Two status lamps sit on a circuit board behind a hot-swap drive, and the user must see them at the front of the drive's carrier. Bring their light forward.

Datum: x back from the sled's front face, y up from the bay's floor, z from the bay's middle, in mm.
- Lamps: on the board's face at x 116.5, y 73.7, z 3.4 and 5.7.
- Windows in the carrier's front, whose face is at x -2: 1.8 high and 2.4 wide, centred at y 72, z -3.6 and 3.6.
- Way between: a channel in the carrier's upper rail, from x 7.2 back, y 72 to 74.4 and z 2.65 to 7.8, where it is open along the carrier's side. From x 10 to 12.4 a sheet shield stands in the way up to y 72.83. From x 12.4 on, the drive fills everything below y 73.03.

The carrier is pulled out with its drive, so nothing may touch the board. Air up to 55 °C; 240,000 a year.

Both light paths are made as one polycarbonate moulding, so there is one piece to fit per drive instead of two.

At the front are two lenses, 1.6 x 2.2 mm, with 0.1 mm of play in their windows. The lamps are both on one side of the bay's middle, so the far lens's branch sweeps across behind the front. The pipe then steps up to y 73.1, just above the drive, which keeps it from dropping out of its channel.

From there two runs go back side by side, each about 1.3 x 1.2 mm. A 1 mm slot parts them from x 7 to 112. They are joined by a bridge 1 mm long at x 11 and over the last 3 mm, which holds their spacing but lets some light cross from one lamp to the other; that needs a test.

At the front, the two branches fork at x 7.5, z 4.6, where the slot runs into the gap between them. With a fork at x 5, z 3, 1.1 mm of the inner run's 1.3 mm width would lie in line with the near lens, which would show both lamps while the far lens stays dim. As it is, light straight along the inner run meets the side of the far lens's branch at 46°, and polycarbonate turns back whatever meets its side at more than 39°. Light that slants over 7° toward the near lens still gets out there, so the test must cover the fork too.

A peg, 1 mm across and 1 mm high, on top of the outer run at x 108, z 5.7, holds the pipe sideways at the rear. Without it, the play at the pipe's front would let its rear end swing out by some 2.5 mm, more than the 2.3 mm between the lamps, so a run could face the wrong one. The peg needs a slot through the rail above, 1.2 mm wide and 2 mm long, which is asked of the carrier frame's designer; it leaves the peg 0.1 mm of play to each side. The pipe goes in from the rear with its end held 1 mm low, and the end is lifted into the slot before the drive is fitted. The drive below then keeps the peg in.

The pipe ends at x 115, 1.5 mm short of the board, so it never touches when the drive is pushed home.

The model, in CadQuery:

```python
"""Light pipe."""

import cadquery as cq

SHEET = 1
SHELF_PITCH = 77.2
BAY = SHELF_PITCH - SHEET
FACE = -2
LENS_Y, LENS_Z, PIPE_Y, PIPE_Z = (71.2, 72.8), 3.6, (73.1, 74.3), (2.8, 6.35)
BACKPLANE_X = 116.5


def about(middle, size):
    return middle - size / 2, middle + size / 2


(z0, z1), end, (l0, l1) = PIPE_Z, BACKPLANE_X - 1.5, about(LENS_Z, 2.2)

profile = (
    cq.Workplane("XY")
    .polyline([(FACE, LENS_Y[0]), (8, LENS_Y[0]), (9.9, PIPE_Y[0]), (end, PIPE_Y[0]), (end, PIPE_Y[1]), (9, PIPE_Y[1]), (7.5, LENS_Y[1]), (FACE, LENS_Y[1])])
    .close()
    .extrude(7, both=True)
)
plan = (
    cq.Workplane("ZX")
    .polyline([(-l1, FACE), (-l1, 0.5), (z0, 7.5), (z0, end), (z1, end), (z1, 3), (l1, 0.5), (l1, FACE), (l0, FACE), (l0, 0.5), (4.6, 7.5), (-l0, 0.1), (-l0, FACE)])
    .close()
    .extrude(BAY)
)
slot = (
    cq.Workplane("ZX")
    .center((z0 + z1) / 2, (7 + end - 3) / 2)
    .rect(1, end - 3 - 7)
    .extrude(BAY)
)
bridge = cq.Workplane("ZX").center((z0 + z1) / 2, 11).rect(2, 1).extrude(BAY)  # left across the slot
peg = cq.Workplane("ZX", origin=(108, PIPE_Y[1], 5.7)).circle(0.5).extrude(1)  # sits in a slot of the carrier's rail

result = profile.intersect(plan).cut(slot.cut(bridge)).union(peg)
```
